On top of a robot's 12.8 V, 24 Ah battery lie bare copper strips, and a dropped tool must not short them. The strips are sunk 1 mm below the lips of a plastic holder, 140 mm square with 19 mm corners, in channels up to 22.6 mm wide; measured from the holder's middle, two end strips, 22 mm wide at x ±51, run out beyond its edge to y 87. A steady squeeze comes from a strap over the middle, through a foam pad 134 x 44 mm and 4 mm thick when free, the strap's underside being 3.8 mm above the lips; if the robot rolls over, the 2.5 kg pack adds 25 N. 25 are needed a year.

It needs an insulator stiff enough to bridge the channels, so that the strap's force lands on the holder's lips and not on copper. Foam or film would sag into the channels. A flat sheet of 1 mm polycarbonate spans the 22.6 mm with 1 mm of air below it, and leaves 2.8 mm for the pad, which is then squeezed by 30%.

The outline follows the holder, 140 mm square with 19 mm corners. Two tongues, 28 mm wide, reach out to y 90 over the end strips, 3 mm past the copper on each side and at the tip, because those tabs are the live metal that is easiest to touch. Tongues that stop flush with the copper, at y 87, would leave both tips bare, and a tool that slips down behind the pack could touch both and short the battery. A 5 mm lead on the plus tab's end would stand about 1 mm above the lips and lift the tongue, so the wiring's designer is asked to solder it under the tab. Between y 90 and y 100 it must then rise by 2 mm, to clear the metal axle brace behind the pack by 1 mm. Everything lies in one plane, so the part is simply cut from sheet.

The model, in CadQuery:

```python
"""Pack cover. A hard sheet over all live copper and both tabs; it lies on the holder's lips, clear of the strips, and takes the strap's load."""

import cadquery as cq

CELL_PITCH = 34
CELL_ROWS = [(k - 1.5) * CELL_PITCH for k in range(4)]
HOLDER_W = 140
INSULATOR_T = 1
BUS_W = 22
TAB_END = 87
OVERHANG = 3  # of the tongues past the live tabs, at their sides and tips

tongues = (
    cq.Workplane("XY")
    .pushPoints([(x, (TAB_END + OVERHANG) / 2) for x in (CELL_ROWS[0], CELL_ROWS[-1])])
    .rect(BUS_W + 2 * OVERHANG, TAB_END + OVERHANG)
    .extrude(INSULATOR_T)
    .edges("|Z")
    .fillet(3)
)

sheet = (
    cq.Workplane("XY")
    .rect(HOLDER_W, HOLDER_W)
    .extrude(INSULATOR_T)
    .edges("|Z")
    .fillet(HOLDER_W / 2 - CELL_ROWS[-1])
    .union(tongues)
)

result = sheet
```
